A toothed belt turns round this wheel at the far end of each axis of a small dispensing robot.

- Belt: 9 wide, toothed inside, teeth against the wheel. To keep the clamped strand parallel to its rail, the tooth tips must run 6.10 mm from the wheel's axis.
- Pull: two strands of 25 N. Belt speed up to 500 mm/s.
- Bearings: two flanged ball bearings, 4 x 9 x 4, flange 10.3 x 1, with a spacer between their inner rings.
- Pin: 4 mm, with 12.1 mm between its shoulder and its clip. The belt runs midway between them.
- The belt has to be kept on the wheel. It is laid on over one end while the wheel is moved 5.7 mm toward the motor.
- Indoors, behind covers; 1200 a year.

The tooth tips set the track at 12.2 across, and I leave it smooth, since the wheel only turns the belt round. The track is 10 wide, so the 9 mm belt has 0.5 a side between two flanges of 16. The flanges stand 1.9 above the track, low enough for the belt to slip over during fitting.

The wheel is 12 long, which leaves 0.1 of play on the pin. Each end has a recess 10.6 across and 1 deep that takes a bearing's flange flush. The bearings press into a bore of 8.99, and their flanges hold the wheel both ways.

Under the track 1.6 mm of wall remains. The rims join it over a ring only 0.8 wide, which is enough to guide a belt but not to take knocks.

It is turned from 6061 bar: bore, one recess and track in one chucking so that they run true, then the other end. Tumbling takes off the burrs that would cut the belt.

The model, in CadQuery:

```python
"""Idler."""

import cadquery as cq

LEAD_IN = 0.3  # chamfer on the bearing seats
IDLER_D = 12.2
IDLER_FLANGE = 16
IDLER_LONG = 12
IDLER_RIM = 1
IDLER_BORE = 8.99
IDLER_RECESS = 10.6
BEARING_FLANGE = 1


r, flange, top = IDLER_D / 2, IDLER_FLANGE / 2, IDLER_LONG
end = [
    (IDLER_BORE / 2, BEARING_FLANGE + LEAD_IN),
    (IDLER_BORE / 2 + LEAD_IN, BEARING_FLANGE),
    (IDLER_RECESS / 2, BEARING_FLANGE),
    (IDLER_RECESS / 2, 0),
    (flange, 0),
    (flange, IDLER_RIM),
    (r, IDLER_RIM),
]

result = (
    cq.Workplane("XZ")
    .polyline(end + [(x, top - z) for x, z in end[::-1]])
    .close()
    .revolve(360, (0, 0), (0, 1))
)
```
